In each of a robot's two wrist reducers, the wave generator must be held lengthwise on its shaft. Distances run along the shaft from the collar on which the generator rests.

- The generator's hub is 16 mm long and 20 mm across.
- The shaft is 10 mm in diameter up to 24 mm, where it steps down to 8 mm.
- There a ball bearing, 8 × 19 × 6, is pressed on against the step. Its inner ring is about 11.5 mm across, and its outer ring begins at about 15.5 mm and turns at a different speed.
- Thrust up to 200 N; 5,300 rpm; grease.
- Two reducers an arm, 1,200 pieces a year.

A plain ring fills the space between hub and bearing: 24 − 16 = 8 mm long, so at nominal sizes it ends level with the shaft's step. Hub, ring and shaft vary in length, so the bearing's inner ring really bears on one of the two: on the ring, which then clamps the generator, or on the step, which leaves the generator the difference as end play. To keep its share of that small, the ring is turned to 8 ± 0.05 mm.

The bore is 10.1 mm, which slides over the shaft without play that would matter. The outside is 13 mm. That covers the inner ring out to its edge and stays more than 1 mm inside the outer ring, which must not be touched.

The ring meets the bearing on (11.5² − 10.1²) × π / 4 = 24 mm², so 200 N gives about 8 MPa. Strength therefore does not decide the steel; C45 bar is used. The ring is turned, drilled and parted off in one chucking.

The part in build123d (millimetres):

```python
"""Generator spacer; z = 0 is its end at the generator's hub, 16 from the shaft's collar."""

from build123d import *

WAVE_LENGTH = 38
WAVE_OUTPUT = 14
WAVE_HUB = 16
SHAFT_D = 10
SHAFT_COLLAR = 13


def outline(corners):
    """A face through corners (x, y), or (x, y, radius) where they are rounded."""
    turn = sum(a[0] * b[1] - a[1] * b[0] for a, b in zip(corners, [*corners[1:], corners[0]]))
    with BuildSketch() as face:
        Polygon(*[c[:2] for c in (corners if turn > 0 else corners[::-1])], align=None)
        for x, y, radius in (c for c in corners if len(c) == 3):
            fillet(face.vertices().sort_by_distance((x, y, 0))[0], radius)
    return face.sketch


def turned(corners, on=Plane.XY):
    """A solid of revolution about the plane's normal, through corners (radius, height)."""
    with BuildPart() as part:
        with BuildSketch(Plane(on.origin, on.x_dir, -on.y_dir)) as section:
            add(outline(corners))
        revolve(section.sketch, Axis(on.origin, on.z_dir))
    return part.part


def rod(diameter, start, end, on=Plane.XY):
    return turned([(0, start), (diameter / 2, start), (diameter / 2, end), (0, end)], on)


def cut(*tools):
    """Takes solids, or lists of them, from the part that is being built."""
    for tool in tools:
        add(tool, mode=Mode.SUBTRACT)


GENERATOR_SPACER = (SHAFT_D + 0.1, SHAFT_COLLAR, WAVE_LENGTH - WAVE_OUTPUT - WAVE_HUB)  # bore, outside, length

bore, outside, length = GENERATOR_SPACER
with BuildPart() as spacer:
    add(rod(outside, 0, length))
    cut(rod(bore, 0, length))

result = spacer.part
```
